Design the door of a wall cabinet, 600 × 1000 mm in front, that gets hosed down (IP55). We build 500 a year. Places count from the door's centre, seen from outside; depths from its outer face.

- Seal: a glued foam gasket, 7 high, meets a 9 mm wide rim at depth 7.5. It wants 25 to 40% squeeze and pushes with 20 kPa. Outside the rim runs a gutter with its floor at depth 22.
- Hinges: axis 290.5 to the right, depth 11. Knuckles 8 across are welded to the door; the body's lugs, 40 long, stand at heights 0 and ±350. The door swings 120°.
- Locks: 257 to the left, heights ±410; barrels 22 across with upright flats 20 apart.
- Controller: centred at height 366, body 216 × 157. Some types need M4 screws at ±115, ±66 from its middle.

Stiffeners and a wiring duct go on welded studs.

The door is a shallow tray of DC01, 594 × 994 × 18 mm, laser cut and bent.

Sheet of 2.5 mm leaves 5 mm to the rim, which squeezes the 7 mm gasket by 29%. The flanges reach 10.5 mm behind the rim, so a jet can't strike the gasket squarely, and end 4 mm short of the gutter's floor. They also stiffen the lock side, where the gasket pushes with 0.02 × 9 × 820 = 150 N between the locks.

The side flange's inner face lies 4 mm from the hinge axis, so the 8 mm knuckles touch it for welding. Three notches, 41 mm long and open from depth 9, let that flange swing past the lugs.

The lock holes are 22.5 mm with flats 20.2 apart, which keep the barrels from turning. The controller's cut-out, 218 × 159, leaves 1 mm all round; four 4.5 mm holes serve the screwed types.

The corners are welded and ground, the outer edges broken by 0.4, and powder follows.

The model, in CadQuery:

```python
"""Door. Seen from inside, its face on z = 0. The corners are welded and ground."""

import cadquery as cq

HEIGHT = 1000
EDGE_BREAK = 0.4  # ground on the cut edges of body and door that a hand meets
DOOR_W, DOOR_H, DOOR_D = 594, 994, 18
DOOR_T, DOOR_R, DOOR_SEAM = 2.5, 1.5, 0.5
HINGE_Y = 11
HINGE_Z = (150, 500, 850)
LUG_L = 40
HINGE_NOTCH = 2
LOCK_X = -257
LOCK_Z = (90, 910)
LOCK_D = 22
LOCK_FLATS = 20
CONTROLLER_Z = 866
CUTOUT = (218, 159)
CUTOUT_HOLES = [(x, y) for x in (-115, 115) for y in (-66, 66)]  # for controllers that are screwed on


def block(x0, x1, y0, y1, z0, z1):
    return cq.Workplane().box(abs(x1 - x0), abs(y1 - y0), abs(z1 - z0)).translate(
        ((x0 + x1) / 2, (y0 + y1) / 2, (z0 + z1) / 2))


def folded(plane, w, length):
    """A sheet with both sides folded up, w to each side of the middle and length to each end."""
    return (
        cq.Workplane(plane)
        .moveTo(-w, DOOR_D)
        .lineTo(-w, bend)
        .tangentArcPoint((bend - w, 0), relative=False)
        .lineTo(w - bend, 0)
        .tangentArcPoint((w, bend), relative=False)
        .lineTo(w, DOOR_D)
        .lineTo(w - DOOR_T, DOOR_D)
        .lineTo(w - DOOR_T, bend)
        .tangentArcPoint((w - bend, DOOR_T), relative=False)
        .lineTo(bend - w, DOOR_T)
        .tangentArcPoint((DOOR_T - w, bend), relative=False)
        .lineTo(DOOR_T - w, DOOR_D)
        .close()
        .extrude(length, both=True)
    )


def edge_break(middle, length, first, second):
    """The cutter for the chamfer on an edge between the faces that look these two ways."""
    first, second = cq.Vector(*first), cq.Vector(*second)
    out = first + second
    plane = cq.Plane(cq.Vector(*middle) - out * (EDGE_BREAK / 2), first.cross(second), out)
    return cq.Workplane(plane).rect(length, 3 * EDGE_BREAK).extrude(EDGE_BREAK)


DOOR_EDGES = [  # the flanges' rims, the corners, and the notches for the hinges
    *(edge_break((s * DOOR_W / 2, 0, DOOR_D), DOOR_H, (s, 0, 0), (0, 0, 1)) for s in (-1, 1)),
    *(edge_break((0, s * DOOR_H / 2, DOOR_D), DOOR_W, (0, s, 0), (0, 0, 1)) for s in (-1, 1)),
    *(edge_break((x * DOOR_W / 2, y * DOOR_H / 2, DOOR_D / 2), DOOR_D, (x, 0, 0), (0, y, 0)) for x in (-1, 1) for y in (-1, 1)),
    *(edge_break((-DOOR_W / 2, z - HEIGHT / 2, HINGE_Y - HINGE_NOTCH), LUG_L + 1, (-1, 0, 0), (0, 0, 1)) for z in HINGE_Z)]

x, y, bend = DOOR_W / 2, DOOR_H / 2, DOOR_T + DOOR_R
door = folded("XZ", x, y - bend).union(folded("YZ", y, x - bend))
for s in (-1, 1):  # the side flanges lap the ends of the other two
    door = door.union(block(s * x, s * (x - DOOR_T), -y, y, bend, DOOR_D))
    door = door.union(block(DOOR_T + DOOR_SEAM - x, x - DOOR_T - DOOR_SEAM, s * y, s * (y - DOOR_T), bend, DOOR_D))
for cutter in DOOR_EDGES:
    door = door.cut(cutter)

# the flange swings past the hinge lugs
door = door.cut(
    cq.Workplane(origin=(0, 0, HINGE_Y - HINGE_NOTCH))
    .pushPoints([(-x, z - HEIGHT / 2) for z in HINGE_Z])
    .rect(3 * DOOR_T, LUG_L + 1)
    .extrude(DOOR_D - HINGE_Y + HINGE_NOTCH)
)

middle = CONTROLLER_Z - HEIGHT / 2
door = door.cut(
    cq.Workplane()
    .box(*CUTOUT, DOOR_T, centered=(True, True, False))
    .edges("|Z")
    .fillet(1)
    .translate((0, middle, 0))
)
door = door.cut(
    cq.Workplane(origin=(0, middle, 0))
    .pushPoints(CUTOUT_HOLES)
    .circle(4.5 / 2)
    .extrude(DOOR_T)
)

# standard quarter-turn cut-out
lock = (
    cq.Workplane()
    .circle((LOCK_D + 0.5) / 2)
    .extrude(DOOR_T)
    .intersect(cq.Workplane().box(LOCK_FLATS + 0.2, LOCK_D + 1.5, 3 * DOOR_T))
)
for z in LOCK_Z:
    door = door.cut(lock.translate((-LOCK_X, z - HEIGHT / 2, 0)))

result = door
```
